Design the weighing surface of a pocket scale, the part on which goods and fingers land. Origin at the centre of its underside; z up; mm.
- It is stuck to a flat steel carrier, 49.5×57 with R2 corners, top at z 0, which moves down by about 0.2 in use, and by up to 1.2 at a loaded front corner. The carrier is cut out at the front, 40 wide and from y −28.5 to −5.1, to clear the battery well, whose roof lies below the cap at z −1.25.
- It sits in an opening of 54.7×62.2, R3, in the case. The case's top face is at z −1.1. A gap of 0.5 or more must stay all round, since any touch spoils the reading, but the inside shouldn't be seen through it.
- A lid closes over it, with its roof at z 1.0.
- Wiped with a damp cloth; scratched by coins and spoons.
- A hand may push with 40 N anywhere.
- 200,000 a year.

Stainless steel 304 stands up to wiping and spoons without a coating that could wear off. At 0.4 mm it draws in one stroke and leaves 0.6 mm under the lid. The carrier gives it stiffness, except over the cut-out at the front. There the sheet spans 40 x 23.4 mm alone, and under a hard push it comes to rest on the roof of the battery well, 1.25 mm below.

The cap measures 53.5 x 61 mm, which leaves 0.6 mm to the opening on every side. Its edge turns down to z −1.8, 0.7 mm below the face of the case, so the skirt screens the gap and also stiffens the rim.

The top edge has a radius of 1.2 mm inside, three thicknesses. That leaves a flat of 50.3 x 57.8 mm, so the carrier lies fully on it with 0.4 mm to spare at each side. The corners have a radius of 2.4 mm in plan, six thicknesses, for the draw.

The skirt is the weak place: a hard push right at a corner outside the carrier can bend it.

The model, in OpenSCAD:

```openscad
// Platform cap.

$fn = 96;

PAN_W = 53.5;
PAN_L = 61;
PAN_H = 2.2;
PAN_T = 0.4;
PAN_CORNER = 2.4;
PAN_ROUND = 1.6;

eps = 0.01;

// A slab with round corners, from its rim to a floor with a rounded edge.
module dish(w, l, corner, rim, floor, radius) {
    hull()
        for (x = [-1, 1], y = [-1, 1])
            translate([x * (w / 2 - corner), y * (l / 2 - corner), 0])
                rotate_extrude()
                    polygon(concat(
                        [[0, rim], [corner, rim]],
                        [for (a = [0 : 360 / $fn : 90])
                            [corner - radius + radius * cos(a), floor - radius + radius * sin(a)]],
                        [[0, floor]]
                    ));
}

module cap() {
    difference() {
        dish(PAN_W, PAN_L, PAN_CORNER, PAN_T - PAN_H, PAN_T, PAN_ROUND);
        dish(PAN_W - 2 * PAN_T, PAN_L - 2 * PAN_T, PAN_CORNER - PAN_T, PAN_T - PAN_H - eps, 0, PAN_ROUND - PAN_T);
    }
}

cap();
```
